- Drives or is driven by a toothed belt, and is also the nut that closes a slit clamping sleeve on a plain shaft. 2,000 a year.
- Belt: 3 mm round-tooth profile, 25 mm wide; 39 teeth on the pulley. Pull 376 N at 7 Nm, up to 4,500 rpm, reversing.
- Sleeve, measured from the pulley's front face: cone 27 mm across at the face, 10 degrees a side, 14 mm long; male thread M22 x 1 from 26 to 36 mm. The sleeve is hardenable stainless steel and is drawn in with up to 5.1 kN.
- Two separate flange rings, 1.5 mm thick with a 33.67 mm bore, guide the belt. The rear one's outer face lies 30 mm from the front face.
- Tool: 27 mm ring spanner from the rear, 35 Nm.
- A fixed bracket crosses behind it, 37 mm from the front face.
- -10 to +60 °C; the grip must last when warm.

Heat decides the material. The sleeve is held by an elastic squeeze of one to two hundredths of a millimetre, so the pulley must grow as the sleeve does. Ferritic stainless 430 does; an austenitic grade would open away from the cone.

It is turned from bar that already has its 39 teeth, with taper and thread bored in one chucking so that they run true. Nothing can stand above the 36.48 mm tooth tips, which is why the flanges are separate. Each sits on a 33.7 mm spigot, just below the groove bottoms, and bears against the ends of the teeth. The spigot's corner is then rolled over the ring as a 0.4 mm bead.

The teeth are 26 mm long, 1 mm more than the belt's width. Behind them a 30.5 mm hub carries a 27 mm hexagon, 5 mm long. The overall length of 36 mm covers the sleeve's whole thread and stops 1 mm short of the bracket.

The model, in build123d:

```python
"""Pulley."""

import math
from build123d import *

EDGE = 0.5
PITCH, TEETH, BELT_W, BELT_PLAY = 3, 39, 25, 1
BELT_LAND = 0.38
PITCH_R = TEETH * PITCH / (2 * math.pi)
TIP_R = PITCH_R - BELT_LAND
GROOVE_DEPTH, GROOVE_R, TOOTH_R, FIRST_GROOVE = 1.2, 0.95, 0.3, 90 + 180 / TEETH
RIM_D = 34.5
RIM_T = 1
SPIGOT_D = 33.7
FLANGE_T = 1.5
RIM_BEVEL = 0.5
HUB_D, HEX_AF, PULLEY_L = 30.5, 27, 36
TEETH_FROM = RIM_T + FLANGE_T
TEETH_TO = TEETH_FROM + BELT_W + BELT_PLAY
BODY_L = TEETH_TO + FLANGE_T + RIM_T
CONE_D = 27
CONE_ANGLE = 10
THREAD_D = 22
TAPER = math.tan(math.radians(CONE_ANGLE))
TAPER_L = (CONE_D - THREAD_D) / 2 / TAPER


def toothed_outline():
    """Round grooves between teeth with rounded tips"""
    with BuildSketch() as wheel:
        Circle(TIP_R)
        with PolarLocations(TIP_R - GROOVE_DEPTH + GROOVE_R, TEETH, FIRST_GROOVE):
            Circle(GROOVE_R, mode=Mode.SUBTRACT)
        fillet([v for v in wheel.vertices() if abs(math.hypot(v.X, v.Y) - TIP_R) < 1e-3], TOOTH_R)
    return wheel.sketch


rolled = True

spigot, bead = SPIGOT_D / 2, (RIM_D - SPIGOT_D) / 2
rim = [(spigot - RIM_BEVEL, 0), (spigot + bead, RIM_BEVEL + bead), (spigot + bead, RIM_T), (spigot, RIM_T)] if rolled else [(spigot, 0)]
with BuildPart() as pulley:
    with BuildSketch(Plane.XZ):
        Polygon((CONE_D / 2, 0), *rim, *[(r, BODY_L - z) for r, z in rim[::-1]],
                (HUB_D / 2, BODY_L), (HUB_D / 2, PULLEY_L - EDGE), (HUB_D / 2 - EDGE, PULLEY_L),
                (THREAD_D / 2, PULLEY_L), (THREAD_D / 2, TAPER_L), align=None)
    revolve(axis=Axis.Z)
    # teeth
    with BuildSketch(Plane.XY.offset(TEETH_FROM)):
        add(toothed_outline())
        Circle(spigot, mode=Mode.SUBTRACT)
    extrude(amount=TEETH_TO - TEETH_FROM)
    # hexagon for a 27 mm ring spanner
    with BuildSketch(Plane.XY.offset(BODY_L)):
        Circle(HUB_D)
        RegularPolygon(HEX_AF / 2, 6, major_radius=False, mode=Mode.SUBTRACT)
    extrude(amount=PULLEY_L - BODY_L, mode=Mode.SUBTRACT)

result = pulley.part
```
